Design one blade of a two-bladed folding propeller that turns counterclockwise seen from above. A drone has three such propellers.

- It swings on a 4.98 mm steel pin, parallel to the rotor's axis and 26 mm from it, by at least 90° each way.
- The root runs between two flat washers, 10 mm across, with 7 mm between them. A light curved spring over the upper washer takes up the play.
- A block 12 mm deep and 28 mm wide stands on the rotor's axis, its depth along the line of the pins.
- The next rotor's axis is 446 mm away, with blades of the same length. Keep at least 10 mm between the discs.
- Thrust: 12.5 N a blade at full power. Top speed: 10,080 rpm unloaded, on a freshly charged pack (25.2 V at 400 rpm/V).
- Rental use: knocks, dust and frequent folding.
- 18,000 blades a year, matched in pairs by weight.

Knocks and 18,000 a year call for a tough moulding: glass-filled nylon, gated at the root and parted along the leading and trailing edges. Both edges keep a 0.7 mm land, so the mould has no feather edge to fill.

The tip lies 188 mm from the pin, a radius of 214 mm, which leaves about 18 mm between discs. From 74 mm outward the twist keeps a pitch of about 132 mm. Chord falls from 32 to 14 mm and thickness from 3.4 to 1.5 mm, as the bending does.

The root is 7 mm thick and 18 mm wide, with a 5.2 mm hole. It is cored from below round a 10 mm boss, which keeps the walls even and the washer's seat whole. The blade weighs about 13.6 g with its centre 93 mm out, so it pulls with 0.0136 × 0.093 × 1,056² = 1,410 N. In the 15 x 4 mm neck that makes 23.5 MPa. Thrust also bends the neck: 12.5 N × 105 mm / 40 mm³ = 33 MPa.

CAD program (FreeCAD, mm):

```python
"""Blade ccw. The origin is on the pin's axis, 26 mm from the rotor's, at the underside of the root; +x runs to the tip, +z up."""

import math
import FreeCAD as App
import Part
from FreeCAD import Vector

SHIM = 0.5
BLADE_ROOT_W, BLADE_ROOT_T, BLADE_ROOT_L, BLADE_NECK_W = 18, 7, 21, 15
BLADE_PIN_D = 5
BLADE_WASHER = (10, 2.35, SHIM)
BLADE_ROWS = ((28, 10, -22, 5.5, -3, 3.4), (74, 9.1, -17.7, 5.6, 0, 2.8), (134, 8, -12, 4.7, 2, 2), (188, 7, -7, 4.2, 2.8, 1.5))


def outline(left, right, half, r_left, r_right, z=0):
    """A rectangle from left to right, half to each side of the x axis, with rounded corners."""
    arcs = [Part.makeCircle(r, Vector(x, y, z), Vector(0, 0, 1), start, start + 90) for x, y, r, start in (
        (left + r_left, r_left - half, r_left, 180),
        (right - r_right, r_right - half, r_right, 270),
        (right - r_right, half - r_right, r_right, 0),
        (left + r_left, half - r_left, r_left, 90))]
    edges = []
    for i, arc in enumerate(arcs):
        edges += [Part.makeLine(arcs[i - 1].Vertexes[-1].Point, arc.Vertexes[0].Point), arc]
    return Part.Wire(edges)


def aerofoil(x, lead, trail, z_lead, z_trail, thick):
    """A cambered section with a small land at each edge."""
    def skin(side):
        points = []
        for u in (0, 0.04, 0.12, 0.3, 0.5, 0.75, 1):
            swell = 2.6 * math.sqrt(u) * (1 - u) * (thick - 0.7) * (0.85 if side > 0 else 0.15)
            points.append(Vector(x, lead + (trail - lead) * u, z_lead + (z_trail - z_lead) * u + side * (0.35 + swell)))
        return points

    def spline(points):
        curve = Part.BSplineCurve()
        curve.interpolate(Points=points, Parameters=[float(i) for i in range(7)])
        return curve.toShape()

    top, under = skin(1), skin(-1)[::-1]
    return Part.Wire([spline(top), Part.makeLine(top[-1], under[0]),
                      spline(under), Part.makeLine(under[-1], top[0])])


def make_blade_ccw():
    half, eye = BLADE_NECK_W / 2, BLADE_ROOT_W / 2
    neck = []
    for x in (eye, BLADE_ROOT_L):
        points = [Vector(x, half, BLADE_ROOT_T - 0.8), Vector(x, -half, BLADE_ROOT_T - 2), Vector(x, -half, 1), Vector(x, half, 2.2)]
        neck.append(Part.makePolygon(points + points[:1]))

    root = Part.Face(outline(-eye, BLADE_ROOT_L - 2, eye, eye - 0.1, eye - 1)).extrude(Vector(0, 0, BLADE_ROOT_T))
    rims = [e for e in root.Edges if abs(e.CenterOfMass.z - BLADE_ROOT_T / 2) > BLADE_ROOT_T / 2 - 0.01]
    root = root.makeChamfer(0.6, rims)

    part = root.fuse(Part.makeLoft([*neck, aerofoil(*BLADE_ROWS[0])], True, True))
    part = part.fuse(Part.makeLoft([aerofoil(*row) for row in BLADE_ROWS], True, False, False, 8)).removeSplitter()

    # cored out round the pivot's boss
    depth = BLADE_ROOT_T / 2
    draft = depth * math.tan(math.radians(2))
    left, right, side = 1.8 - eye, BLADE_ROOT_L - 4, eye - 1.8
    core = Part.makeLoft([outline(left, right, side, 7, 6),
                          outline(left + draft, right - draft, side - draft, 7 - draft, 6 - draft, depth)], True, True)
    boss = Part.makeCone(BLADE_WASHER[0] / 2, BLADE_WASHER[0] / 2 + draft, depth)
    part = part.cut(core.cut(boss))
    part = part.cut(Part.makeCylinder((BLADE_PIN_D + 0.2) / 2, BLADE_ROOT_T))
    return part.removeSplitter()


result = make_blade_ccw()
Part.show(result)
```
